**Background:** This piece joins two vapour jets of an oil diffusion pump. It feeds the upper ring jet from a central tube and forms the outer wall of the lower one. The pumped gas passes down outside it.

**Requirements** (depths from its top rim)
- An aluminium cap rests on the rim, with a register 116.2 mm across and 2 mm deep. Its 123.2 mm bore continues to 14 mm. The upper throat, 12 to 14 mm deep, needs a 1.1 mm ring gap.
- The steel vapour tube, 60.3 mm across, ends at 93.5 mm.
- A steel chimney, 114.3 mm across with a 1.5 mm wall, carries the piece at 150 mm. Its 20 ports of 8 mm lie at 159 mm. The lower throat, below them, needs about 580 mm².
- A 6.35 mm rod runs along the axis.
- 90 N from above; vapour near 230 °C.
- It must pass a 151 mm opening.
- Yearly need: 300.

A narrow feed between two wide jets leads to an hourglass. Its waist is 67 mm outside, which leaves the gas room below the upper jet. The 57 mm bore there carries on the tube's own bore, and the cup above slopes inward, so condensed oil runs back down.

The upper throat's land is 121 mm across. Twenty 7 mm ports feed it with 770 mm², 1.8 times the throat's 422 mm².

At the bottom, a shoulder and a 114.6 mm register seat the chimney. The bore then opens to 117.5 mm, which gives a 1.6 mm gap and π(58.75² − 57.15²) = 583 mm².

It is turned from hollow aluminium bar in two chuckings. Aluminium grows with the cap; in steel, the upper gap would open by (23 − 12)×10⁻⁶ × 210 × 60.5 = 0.14 mm when hot. Round the steel tubes the aluminium only loosens, so the joints still come apart for cleaning. The lower gap pays for this: its chimney is steel, so it opens by 0.14 mm when hot, and the 583 mm² grow to about 636 mm², 9% more than needed. A bore of 117.2 mm instead of 117.5 mm would give 580 mm² hot.

The model, in FreeCAD:

```python
"""Second stage."""

import FreeCAD as App
import Part
from FreeCAD import Vector

SECOND_Z = -139
CHIMNEY_Z = -289
VAPOUR_D = 60.325
CHIMNEY_D = 114.3
JET_R = 67
RIM_R = 58
TOP_THROAT_R = 60.5
SECOND_GAP = 1.6
WAIST_R = 28.5
VAPOUR_SEAT = 93
TOP_PORTS, TOP_PORT, TOP_PORT_Z = 20, 7, -7
SECOND_OUT = [(RIM_R, 0), (RIM_R, -12), (TOP_THROAT_R, -12), (TOP_THROAT_R, -14), (33.5, -65), (33.5, -101), (JET_R, -156), (JET_R, -181)]
SECOND_TOP = [(RIM_R - 4, 0), (RIM_R - 4, -19), (WAIST_R, -67), (WAIST_R, -VAPOUR_SEAT)]
SECOND_LOW = [(VAPOUR_D / 2 + 0.15, -VAPOUR_SEAT), (VAPOUR_D / 2 + 0.15, -102), (55.5, -144), (55.5, CHIMNEY_Z - SECOND_Z), (CHIMNEY_D / 2 + 0.15, CHIMNEY_Z - SECOND_Z),
              (CHIMNEY_D / 2 + 0.15, -153), (CHIMNEY_D / 2 + SECOND_GAP, -153), (CHIMNEY_D / 2 + SECOND_GAP, -169), (JET_R - 1.5, -181)]


def turned(outside, inside):
    """A round piece between two sections that run the same way."""
    points = [Vector(r, 0, z) for r, z in outside + inside[::-1]]
    profile = Part.Face(Part.makePolygon(points + points[:1]))
    return profile.revolve(Vector(0, 0, 0), Vector(0, 0, 1), 360)


def radial(d, z, angles, start=0):
    """Drills that run outward from the axis."""
    drill = Part.makeCylinder(d / 2, 200, Vector(start, 0, z), Vector(1, 0, 0))
    return [drill.rotated(Vector(0, 0, 0), Vector(0, 0, 1), a) for a in angles]


def evenly(count):
    return [360 * k / count for k in range(count)]


part = turned(SECOND_OUT, SECOND_TOP + SECOND_LOW)
part = part.cut(radial(TOP_PORT, TOP_PORT_Z, evenly(TOP_PORTS), start=RIM_R - 8))

result = part
Part.show(result)
```
